A robot's tool head slides between two prongs first; then this part and a reducer follow from the side, through a 58 mm bore in one prong. The part joins the reducer's output to the head and centres one on the other. From the output's face, which is 46 mm across with a 16 mm bore and eight M4 threads on a 32 mm circle, the floor of the head's recess is 3 mm away. That recess is 46 mm wide and 1.5 deep. Inside the output's bore, 3 mm down, lies an 8 x 16 mm bearing whose shaft end, flush with it, spins at 4,000 rpm. Screws come from the head's side. Peak torque is 51 N m, either way. We make 300 robots a year, with one each.

The head must pass sideways between the prongs, so it can't carry a spigot of its own. A loose hub fills the 3 mm gap afterwards. I turn it from C45 steel, which bears the screws' clamping in a thin disc, cut its spigot and rim in one chucking so that they are concentric, then face it to thickness and drill it.

The rim is 45.98 mm across and centres in the head's recess. The 15.98 mm spigot centres in the output. It is 2.95 mm long and so leaves the bearing 0.05 mm of float. Its end is hollowed 13 mm wide and 1 mm deep: it can touch only the bearing's outer ring, never the spinning shaft.

Eight 4.5 mm holes pass the M4 screws. At about 4 kN each and a friction of 0.12 they hold 8 x 4,000 x 0.12 x 0.016 = 61 N m, above the 51 N m peak, so no pins are needed.

CAD program (build123d, mm):

```python
"""Bend hub."""

import math
from collections import namedtuple
from build123d import *

STOCK = 3  # a bore's cut reaches 1 mm more than this above its face
SHAFT_D = 8
WRIST_FORK_Y = 23
END_FLOAT = 0.05
HEAD_SEAT_Y = -20
Reducer = namedtuple("Reducer", "size ratio rated peak kg od flange pcd count screw body depth out_z out_d out_pcd out_count out_screw recess shaft bore in_pcd in_screw tail")
BEND_GEAR = Reducer(20, 80, 24, 51, 0.65, 70, 24.7, 64, 12, 3, 58, 0, 29.7, 46, 32, 8, 4, 16, 14, SHAFT_D, 0, 0, 0)
OUTPUT_SPIGOT_L = 3
CLEARANCE = {3: 3.4, 4: 4.5, 5: 5.5, 6: 6.6, 8: 9, 10: 11, 16: 18}


def polar(r, angle):
    return r * math.cos(math.radians(angle)), r * math.sin(math.radians(angle))


def circle_of(pcd, count, start=0):
    return [polar(pcd / 2, start + k * 360 / count) for k in range(count)]


def rod(face, d, start, end, mode=Mode.ADD, points=((0, 0),)):
    """Cylinders on a face, between two heights above it."""
    with BuildSketch(face.offset(start)) as section:
        with Locations(*points):
            Circle(d / 2)
    extrude(section.sketch, end - start, face.z_dir, mode=mode)


def bore(face, d, depth, points=((0, 0),), above=STOCK + 1):
    rod(face, d, -depth, above, Mode.SUBTRACT, points)


def turned(profile, face=Plane.XY, mode=Mode.ADD):
    """A profile of (radius, height), revolved about a face's normal."""
    with BuildSketch(Plane(face.origin, face.x_dir, -face.y_dir)) as section:
        Polygon(*profile, align=None)
    revolve(section.sketch, Axis(face.origin, face.z_dir), mode=mode)


def output_points(gear):
    return circle_of(gear.out_pcd, gear.out_count, 180 / gear.out_count)


def output_spigot(length):
    """From the axis outward: a rim that centres in a flat reducer's output, hollow over the end of the input shaft."""
    r = BEND_GEAR.recess / 2 - 0.01
    return [(0, 1 - length), (r - 1.5, 1 - length), (r - 1.5, -length), (r - 0.3, -length), (r, 0.3 - length), (r, 0)]


BEND_HUB_T = WRIST_FORK_Y + HEAD_SEAT_Y
BEND_HUB_PROFILE = [*output_spigot(OUTPUT_SPIGOT_L - END_FLOAT), (BEND_GEAR.out_d / 2 - 0.01, 0), (BEND_GEAR.out_d / 2 - 0.01, BEND_HUB_T - 0.3), (BEND_GEAR.out_d / 2 - 0.3, BEND_HUB_T), (0, BEND_HUB_T)]

with BuildPart() as hub:
    turned(BEND_HUB_PROFILE)
    bore(Plane.XY, CLEARANCE[BEND_GEAR.out_screw], 0, output_points(BEND_GEAR))

result = hub.part
```
